At the foot of a robot's spring balancer, two pulling rods must be joined to one pivot. The pivot pin is 45 mm in diameter and runs in a lined, greased bush, 50 mm outside and 35 mm long, with an 8 mm grease hole at half its length. From the pivot's axis, the rods stand parallel, 85 mm to each side, and their ends lie 50 mm up; they are 30 mm in diameter, with an M16 thread in the end. Each rod pulls upwards with up to 11.7 kN while the joint rocks through 154°. A fixed wall stands 30 mm to one side of the rods' plane, and the spring barrels come down to 137 mm above the pivot. Scale and spray reach the joint, so it is greased from outside. Two go into each robot, 200 a year.

The pull of 23.4 kN always acts upwards, so a flat crossbar with the pivot below its middle does the job. It is flame-cut from 38.1 mm S355 plate, which covers the 35 mm bush and stays 11 mm off the wall. The bush then bears 23 400 / (45 x 35) = 15 MPa.

The bar is 224 mm wide and 50 mm deep at the rods, and swells to a rounded nose 46 mm below the pivot. Each rod stands in a flat-bottomed socket, 30.5 mm wide and 10 mm deep, which locates it. An M16 screw from below draws it in; its head is sunk 18 mm in a counterbore.

The pin presses on the lower half of the bore. So the grease hole comes down from the top edge between the rods, with an M8 thread for the nipple, and feeds the unloaded side. The bush's bore is machined to H7.

The part in build123d (millimetres):

```python
"""Yoke, lying flat: the pivot's axis is Z, X points up along the rods, and the plate's lower face is at z = 0."""

import math
from collections import namedtuple
from build123d import *

LEAD = 1  # lead-in chamfer
PORT_PLUG, NIPPLE = (10, 8), (8, 6)  # thread and length of the headless grease plugs and of the grease nipples
PITCHES = {4: 0.7, 5: 0.8, 6: 1, 8: 1.25, 10: 1.5, 12: 1.75, 16: 2, 20: 2.5}
TAP_DRILLS = {4: 3.3, 5: 4.2, 6: 5, 8: 6.8, 10: 8.5, 12: 10.2, 16: 14, 20: 17.5}
CLEARANCES = {4: 4.5, 5: 5.5, 6: 6.6, 8: 9, 10: 11, 12: 13.5, 16: 17.5, 20: 22}
COUNTERBORES = {4: 8, 6: 11, 8: 15, 10: 18, 12: 20, 16: 26}
Drilling = namedtuple("Drilling", "at way d depth tap thread flat ream countersink", defaults=(0, 0, False, False, 0))
Seat = namedtuple("Seat", "plane d height inner fit lead", defaults=(0, None, None))  # round cut above plane; fit: "bore" or "spigot"
Pad = namedtuple("Pad", "plane w h height")  # flat cut above plane
Back = namedtuple("Back", "plane d flats corner height", defaults=(6,))  # the back of a flange, faced round a body with these flats and corners
Slot = namedtuple("Slot", "plane w length depth")  # under plane, along its X
Bearing = namedtuple("Bearing", "bore d w kind", defaults=("ball",))


def corners(w, h, x=0, y=0):
    return [(x + i * w / 2, y + j * h / 2) for i, j in ((1, 1), (-1, 1), (-1, -1), (1, -1))]


def level(z, x=0, y=0, up=1):
    """A plane square to Z that looks up or down."""
    return Plane((x, y, z), (1, 0, 0), (0, 0, up))


def station(x, way=1, y=0, z=0):
    """A plane square to X."""
    return Plane((x, y, z), (0, 1, 0), (way, 0, 0))


def drilled(plane, points, d, depth, **kind):
    return [Drilling(plane.from_local_coords((x, y, 0)), -plane.z_dir, d, depth, **kind) for x, y in points]


def tapped(plane, points, size, thread, through=False, **kind):
    return drilled(plane, points, TAP_DRILLS[size], thread + (0 if through else math.ceil(3 * PITCHES[size])), tap=size, thread=thread, **kind)


class Bolts(namedtuple("Bolts", "size length grip points")):
    """A pattern of socket cap screws. grip: from under the head to the tapped face."""

    def clear(self, plane, depth, sink=0):
        return drilled(plane, self.points, CLEARANCES[self.size], depth) + (drilled(plane, self.points, COUNTERBORES[self.size], sink, flat=True) if sink else [])

    def tap(self, plane, through=0):
        return tapped(plane, self.points, self.size, through or self.length - self.grip + math.ceil(2 * PITCHES[self.size]), bool(through))

    def at(self, place):
        return [place * Pos(x, y) for x, y in self.points]


def grease_ways(faces, depth, fitting=PORT_PLUG):
    size, length = fitting
    return [h for face in faces for h in drilled(face, [(0, 0)], TAP_DRILLS[size], depth, tap=size, thread=min(depth, length + 5))]


BARREL_PITCH = 170
YOKE_T, YOKE_W, YOKE_TOP, YOKE_R = 38.1, 224, 60, 46
PIVOT_D = 45
PIVOT_BUSH = Bearing(PIVOT_D, 50, 35)
ROD_D = 30
ROD_SOCKET = 10
ROD_BOLTS = Bolts(16, 45, 22, [(0, 0)])


def outline(points, plane=Plane.XY):
    """A polygon; a third number rounds that corner."""
    spots, edges = [Vector(*p[:2]) for p in points], []
    for k, p in enumerate(points):
        a, b = (spots[k - 1] - spots[k]).normalized(), (spots[(k + 1) % len(spots)] - spots[k]).normalized()
        r, half = p[2] if len(p) > 2 else 0, math.radians(a.get_angle(b)) / 2
        edges.append([spots[k] + a * (r / math.tan(half)), spots[k] + (a + b).normalized() * (r / math.sin(half) - r), spots[k] + b * (r / math.tan(half)), r])
    lines = [e for now, then in zip(edges, edges[1:] + edges[:1]) for e in ([Edge.make_three_point_arc(*now[:3])] if now[3] else []) + [Edge.make_line(now[2], then[0])]]
    return plane * Face(Wire(lines))


def rounded(points, r):
    return [(*p[:2], r) for p in points]


def prism(points, plane, start, end, mode=Mode.ADD, taper=0):
    face = outline(points, plane.offset(start))
    extrude(face, abs(end - start), dir=plane.z_dir * math.copysign(1, end - start), taper=taper, mode=mode)


def lathe(profile, plane=Plane.XY, mode=Mode.ADD):
    """Revolves a profile of (radius, height) about the plane's normal."""
    revolve(outline(profile, Plane(plane.origin, plane.x_dir, -plane.y_dir)), Axis(plane.origin, plane.z_dir), mode=mode)


def boss(plane, d, start, end, mode=Mode.ADD, draft=3):
    lathe([(0, start), (d / 2 + abs(end - start) * math.tan(math.radians(draft)), start), (d / 2, end), (0, end)], plane, mode)


def steps(*rows):
    """The corners of one side of a turned profile, from rows of (diameter, from, to)."""
    return [(d / 2, z) for d, start, end in rows for z in (start, end)]


def drill(holes):
    """Holes, with threads at their major diameter."""
    cutters = []
    for h in holes:
        plane = Plane(h.at - h.way * 0.5, z_dir=h.way)
        cutters += [Solid.make_cylinder(d / 2, depth + 0.5, plane) for d, depth in ((h.d, h.depth * (h.depth > h.thread)), (h.tap, h.thread)) if d and depth]
        if h.countersink:
            cutters.append(Solid.make_cone(h.countersink / 2 + 0.5, h.d / 2, (h.countersink - h.d) / 2 + 0.5, plane))
    add(cutters, mode=Mode.SUBTRACT)


def cutter(cut):
    """What a seat, a pad, a slot or a back takes away, each fit with its lead-in."""
    with BuildPart() as part:
        if isinstance(cut, Pad):
            prism(rounded(corners(cut.w, cut.h), 9.5), cut.plane, 0, cut.height)
        elif isinstance(cut, Slot):
            with BuildSketch(cut.plane):
                SlotOverall(cut.length, cut.w)
            extrude(amount=-cut.depth)
        elif isinstance(cut, Back) and cut.corner == cut.flats / 2:
            lathe(steps((cut.d, 0, cut.height), (cut.flats, cut.height, 0)), cut.plane)
        elif isinstance(cut, Back):
            boss(cut.plane, cut.d, 0, cut.height, draft=0)
            prism(rounded(corners(cut.flats, cut.flats), cut.corner), cut.plane, 0, cut.height, Mode.SUBTRACT)
        else:
            r, s, z = cut.d / 2, cut.inner / 2, cut.lead
            outer = [(r, z - LEAD), (r + LEAD, z), (r + LEAD, cut.height)] if cut.fit == "bore" else [(r, cut.height)]
            inner = [(s - LEAD, cut.height), (s - LEAD, z), (s, z - LEAD)] if cut.fit == "spigot" else [(s, cut.height)]
            lathe([(s, 0), (r, 0), *outer, *inner], cut.plane)
    return part.part


def machine(cuts):
    for cut in cuts:
        add(cutter(cut), mode=Mode.SUBTRACT)


def bore(plane, d, depth, inner=0):
    """An H7 seat that is depth deep under the face on plane."""
    return Seat(plane.offset(-depth), d, depth + 0.5, inner, "bore", depth)


BARRELS = (-BARREL_PITCH / 2, BARREL_PITCH / 2)
YOKE = [(YOKE_TOP, -YOKE_W / 2, 6), (YOKE_TOP, YOKE_W / 2, 6), (10, YOKE_W / 2, 6), (10, 62, 15), (-YOKE_R, 30, 40), (-YOKE_R, -30, 40), (10, -62, 15), (10, -YOKE_W / 2, 6)]
YOKE_CUTS = [bore(level(YOKE_T), PIVOT_BUSH.d, YOKE_T + 0.5)]
YOKE_NIPPLE = station(YOKE_TOP, z=YOKE_T / 2)  # it greases the bush through the hole in its unloaded side
YOKE_HOLES = [h for y in BARRELS for h in drilled(station(YOKE_TOP + 1, 1, y, YOKE_T / 2), [(0, 0)], ROD_D + 0.5, ROD_SOCKET + 1, flat=True)
              + ROD_BOLTS.clear(station(10, -1, y, YOKE_T / 2), YOKE_TOP - 10, YOKE_TOP - 10 - ROD_SOCKET - ROD_BOLTS.grip)] + grease_ways([YOKE_NIPPLE], YOKE_TOP - PIVOT_BUSH.d / 2 + 1, NIPPLE)

with BuildPart() as part:
    prism(YOKE, Plane.XY, 0, YOKE_T)
    machine(YOKE_CUTS)
    drill(YOKE_HOLES)

result = part.part
```
